This hub carries a driven corner wheel of a sewer crawler, in dirty water, and passes up to 18 N m. Measure from the axle's shoulder, outward positive. The axle is 16 mm across and ends at 18.2, with a 5 x 5 x 16 key centred at 9; an M5 end screw and an 18 mm washer pull the hub against the shoulder. A fixed bearing housing, 39 across, reaches to -1, and the screw heads on its wider flange reach to -17.

A rubber tread ring, bore 56 and outside 128, sits from -6 to 16.5 and needs backing on its inner side. For large pipes a wheel spacer is bolted on at 16.5: it has a 26 mm centring recess and four M5 screws on a 42 mm circle. We need 800 a year.

The hub has to sit on a short axle end, yet carry a tread that reaches back over the bearing housing. So I turn it from 6061 with a 41 mm recess behind, which clears the 39 mm housing nose by 1 mm all round. A flange 84 across and 3 thick backs the tread, which is bonded to the 56 mm barrel.

The bore is 18.5 long, 0.3 more than the axle end, so the washer clamps the hub and not the axle. The keyway is broached. At 18 N m the key presses with 18 / 0.008 = 2,250 N on 11 x 2 mm, 102 MPa, which 6061-T6 bears.

A spigot of 25.96, 2 high, centres the wheel spacer, so its screws only clamp. The four M5 threads are 11 deep and blind, with about 4 mm of metal left between their pilot holes and the rear recess.

The model, in CadQuery:

```python
"""Corner hub, turned about z, which points outward. z = 0 is the crawler's middle plane; the axle's shoulder lies at HUB_X = 93.5."""

import cadquery as cq

PITCH = {2: 0.4, 2.5: 0.45, 3: 0.5, 4: 0.7, 5: 0.8, 6: 1.0}
FIT = 0.04  # play of a located fit, off the shaft
HUB_X = 93.5
HUB_FACE_X = 110
CONE_PARTING = 87.5
HUB_R = 28
PILOT_R = 13
HUB_PCD = 42


def keyway(bore, width, z0, z1):
    """DIN 6885 keyway in a hub, toward +x."""
    return cq.Workplane("XY", origin=(0, 0, z0)).box(keyway_to(bore, width), width, z1 - z0, centered=(False, True, False))


def keyway_to(bore, width):
    return bore / 2 + {4: 1.8, 5: 2.3}[width]


HUB = [(8.5, HUB_X), (20.5, HUB_X), (20.5, CONE_PARTING - 3), (41, CONE_PARTING - 3), (42, CONE_PARTING - 2), (42, CONE_PARTING), (HUB_R, CONE_PARTING), (HUB_R, HUB_FACE_X - 0.5), (HUB_R - 0.5, HUB_FACE_X), (PILOT_R - FIT / 2, HUB_FACE_X),
       (PILOT_R - FIT / 2, HUB_FACE_X + 1.6), (PILOT_R - 0.4, HUB_FACE_X + 2), (8, HUB_FACE_X + 2), (8, HUB_X + 0.5)]
m = 5
count = 4
start = 0
depth = 11

hub = cq.Workplane("XZ").polyline(HUB).close().revolve(360, (0, 0, 0), (0, 1, 0))
hub = hub.cut(keyway(16, 5, HUB_X, HUB_FACE_X + 2))

# Blind tapped holes, with the pilot that the tap needs under its tip.
bolts = cq.Workplane("XY", origin=(0, 0, HUB_FACE_X)).polarArray(HUB_PCD / 2, start, 360, count)
pilots = bolts.circle((m - PITCH[m]) / 2).extrude(-(depth + 1.6 * PITCH[m]))
threads = bolts.circle(m / 2).extrude(-depth)

result = hub.cut(pilots).cut(threads)
```
